After a stator slot is wound, its mouth is still open toward the rotor. Close it, so that no wire can come out or touch the tooth tips.

- The mouth is 2.2 mm wide. Behind the tooth tips, 36.2 mm from the axis, the slot is 3.5 mm wide and widens outward.
- A 0.25 mm film already lines both flanks, up to the tips.
- The coil starts 36.6 mm from the axis and leaves 0.35 mm free between itself and the lining on each flank.
- Stack 214 mm long, lining 220.
- Fitted endwise, after the coils; then everything is impregnated.
- 325 V, about 126 °C.

Thirty-six go in each motor, 108,000 a year.

There is only 0.4 mm between tooth tips and coil, too little for a solid strip. A cap folded from 0.25 mm PET film fits, and leaves 0.15 mm for the resin.

Its back is 2.8 mm wide and lies across the 2.2 mm mouth, so the tooth tips hold it in. A flat strip would leave a seam at each edge where a wire could reach steel. So the film is creased to a U whose legs run 3 mm outward, inside the lining, and close that path. The folds also stiffen it for the long push from the end of the stack.

It is as long as the lining, 220 mm, with 3 mm past each end of the steel. The blank is a plain rectangle, die cut and creased.

The part in build123d (millimetres):

```python
"""Slot wedge."""

from math import cos, radians, tan
from build123d import *

MODULES, MODULE_LONG, SPACER_THICK = 3, 70, 2
STACK_LONG = MODULES * MODULE_LONG + (MODULES - 1) * SPACER_THICK
SLOTS = 36
TOOTH = 2.8
SLOT_TOP = 36.2
FILM, FILM_BEND, CUFF = 0.25, 0.25, 3  # liners, wedges and separators
WEDGE_LAP = 3
RESIN = 0.05  # play round films and coils, which the impregnation fills
LINER_TOP = SLOT_TOP + RESIN
WEDGE_FOLD = (LINER_TOP, LINER_TOP + WEDGE_LAP, 1, FILM_BEND)


def lean(length, angle):
    return length * tan(radians(angle))


def slot_half(r):
    """Half the slot's width between parallel teeth."""
    return lean(r, 180 / SLOTS) - TOOTH / 2 / cos(radians(180 / SLOTS))


def flank(r, films):
    """Half the room that is left in a slot inside so many films."""
    return slot_half(r) - (RESIN + films * (FILM + RESIN)) / cos(radians(180 / SLOTS))


def channel(back, tips, films, bend):
    """The section of a film that is creased to a U in the slot on +x: its back lies across the slot, and its legs run along the flanks to tips."""
    inward = FILM if tips > back else -FILM
    with BuildSketch() as sketch:
        for floor, less, radius, mode in ((back, 0, bend + FILM, Mode.ADD), (back + inward, FILM / cos(radians(180 / SLOTS)), bend, Mode.SUBTRACT)):
            with BuildSketch(mode=mode) as trough:
                Polygon(*[(r, side * (flank(r, films) - less)) for r, side in ((tips, -1), (floor, -1), (floor, 1), (tips, 1))], align=None)
                fillet([v for v in trough.vertices() if abs(v.X - floor) < RESIN], radius)
    return sketch.sketch


with BuildPart() as wedge:
    extrude(channel(*WEDGE_FOLD), amount=STACK_LONG / 2 + CUFF, both=True)

result = wedge.part
```
